Heat from a sealed laser or receiver box has to cross a gap to a cast metal wall. One piece fills each gap.

1. Box face: flat, 13 × 5.8 mm, corners rounded 0.6 mm. A second box lies beside it at 6.25 mm pitch.
2. Wall: flat and parallel to the box, 0.8 ±0.1 mm away.
3. Each box gives off up to 1.2 W, shared between its two opposite flat faces. The box may run at most 5 K above the wall.
4. The piece must stay in place by itself until the housing is closed, and must not press hard on the box.
5. Wall temperature 0 to 70 °C.
6. Four per product, 120,000 a year.

A gap that varies by 0.1 mm either way needs a soft filler, since a hard shim would either rattle or load the box. I use a silicone gap pad of 5 W/m K, 1 mm thick. It is squeezed 20% at the nominal gap and 10 to 30% at the limits. Its own tack holds it during assembly.

The outline is 10 × 5 mm. At 0.8 mm it has 0.0008 / (5 × 50×10⁻⁶) = 3.2 K/W, so 0.6 W per face costs about 2 K of the 5 K allowed. Squeezed by a fifth, the pad spreads to about 62 mm², which still fits on the 75 mm² face and stays off the pad next to it.

A steel-rule die cuts it from stock sheet in one stroke. The corners are rounded to 0.5 mm.

CAD program (FreeCAD, mm):

```python
"""Optics pad."""

import FreeCAD as App
import Part
from FreeCAD import Vector

PAD_L = 10
PAD_W = 5
PAD_T = 1
PAD_R = 0.5

pad = Part.makeBox(PAD_L, PAD_W, PAD_T, Vector(-PAD_L / 2, -PAD_W / 2, 0))
upright = [
    e for e in pad.Edges
    if abs(e.Vertexes[0].Z - e.Vertexes[1].Z) > PAD_T / 2
]
result = pad.makeFillet(PAD_R, upright)

Part.show(result)
```
